A saw's blade spindle leaves its gear case through this part, which carries the bearing next to the blade and closes the grease in. Datum: the spindle axis at the case's joint face; distances count toward the blade.

- The case has a 60 mm bore, 3.5 deep, round the axis, and M5 threads at radius 38, at −25, 40, 140 and 205° from horizontal.
- The motor's pinion, 12.4 mm across, ends 3.5 inside the case in a second opening, radius 13.2, centred 32.5 above. It must be closed too.
- Bearing: 17 × 35 × 10, sealed, lying from 0 to 10, held both ways.
- The 56.5 mm gear starts 4 inside the case.
- The turning blade flange begins at 14.
- Up to 350 N radial and 50 N axial at the bearing; warm grease inside, wood dust outside.
- 20,000 a year.

What matters is that the bearing sits true to the case, or the gear runs out of mesh. The cover is die cast in A380, and its joint face, register, bearing seat and circlip groove are then cut in one set-up.

The register is 59.98 mm across and enters the case by 3 mm, 1 mm short of the gear and 0.5 mm short of the pinion, whose teeth overlap its rim. The seat is 34.98 mm for a light press. The bearing rests on a shoulder at 10, and a circlip in a 37 mm groove holds it from the gear side, so thrust is taken both ways.

The hub round the seat has a 4 mm wall at its root and ends at 12.5, 1.5 mm before the blade flange. The flange of the cover is 4 mm thick. A lobe of 15.5 mm radius covers the pinion's opening with a 2.3 mm land, and four ears reach out to the screws. A ring-shaped recess between register and hub keeps the casting even in thickness.

The model, in CadQuery:

```python
"""Bearing cover. The spindle axis is Y and Z is up; the joint face lies at y = 20, with the blade in front of it, toward -Y."""

from math import cos, radians, sin, tan
import cadquery as cq

SNUG = 0.02
MODULE = 1
HELIX = 20
PINION_TEETH = 9
GEAR_TEETH = 52
FACE_MODULE = MODULE / cos(radians(HELIX))
CENTRES = FACE_MODULE * (PINION_TEETH + GEAR_TEETH) / 2
COVER_Y = 20
REGISTER_D = 60
BEARING_D = 35


def polar(r, angle):
    return r * cos(radians(angle)), r * sin(radians(angle))


def plane_at(y):
    """Sketch plane across the bearing axis: x, z coordinates, extruding toward the front (-Y)."""
    return cq.Workplane("XZ", origin=(0, y, 0))


SCREW_R = 38
SCREW_ANGLES = (-25, 40, 140, 205)
COVER_SCREWS = [polar(SCREW_R, a) for a in SCREW_ANGLES]
COVER_FLANGE, COVER_FRONT = 4, 7.5
COVER_GROOVE = (37, 1.6)  # groove for DIN 472 35

# Flange with its screw lugs
cover = plane_at(COVER_Y).circle(32).extrude(COVER_FLANGE, taper=2)
cover = cover.union(
    plane_at(COVER_Y).center(0, CENTRES).circle(15.5).extrude(COVER_FLANGE, taper=2)
)
for angle in SCREW_ANGLES:
    lug = (
        plane_at(COVER_Y)
        .pushPoints([polar(SCREW_R / 2, angle)])
        .slot2D(SCREW_R + 11, 11, angle)
        .extrude(COVER_FLANGE, taper=2)
    )
    cover = cover.union(lug)

# Front boss and register
cover = cover.union(
    plane_at(COVER_Y - 1).circle(21.5).extrude(COVER_Y - 1 - COVER_FRONT, taper=3)
)
cover = cover.union(plane_at(COVER_Y + 3).circle(REGISTER_D / 2 - 0.01).extrude(3))

# Ring-shaped recess in the register, with 5 degrees of draft on both walls
draft = 3.5 * tan(radians(5))
recess = (
    cq.Workplane("XY")
    .polyline([
        (21, COVER_Y + 3),
        (26.5, COVER_Y + 3),
        (26.5 - draft, COVER_Y - 0.5),
        (21 + draft, COVER_Y - 0.5),
    ])
    .close()
    .revolve(360, (0, 0, 0), (0, 1, 0))
)
cover = cover.cut(recess)

# Front opening
cover = cover.cut(
    plane_at(COVER_Y - 10).circle(15.2).extrude(COVER_Y - 10 - COVER_FRONT, taper=3)
)

# Screw holes, narrowing toward the register side
screw_holes = (
    cq.Workplane("ZX", origin=(0, COVER_Y - COVER_FLANGE, 0))
    .pushPoints([(z, x) for x, z in COVER_SCREWS])
    .circle(2.85)
    .extrude(COVER_FLANGE + 1, taper=2)
)
cover = cover.cut(screw_holes)

# Bearing seat and its retaining ring groove
cover = cover.cut(plane_at(COVER_Y + 3).circle((BEARING_D - SNUG) / 2).extrude(13))
cover = cover.cut(
    plane_at(COVER_Y + COVER_GROOVE[1]).circle(COVER_GROOVE[0] / 2).extrude(COVER_GROOVE[1])
)

result = cover
```
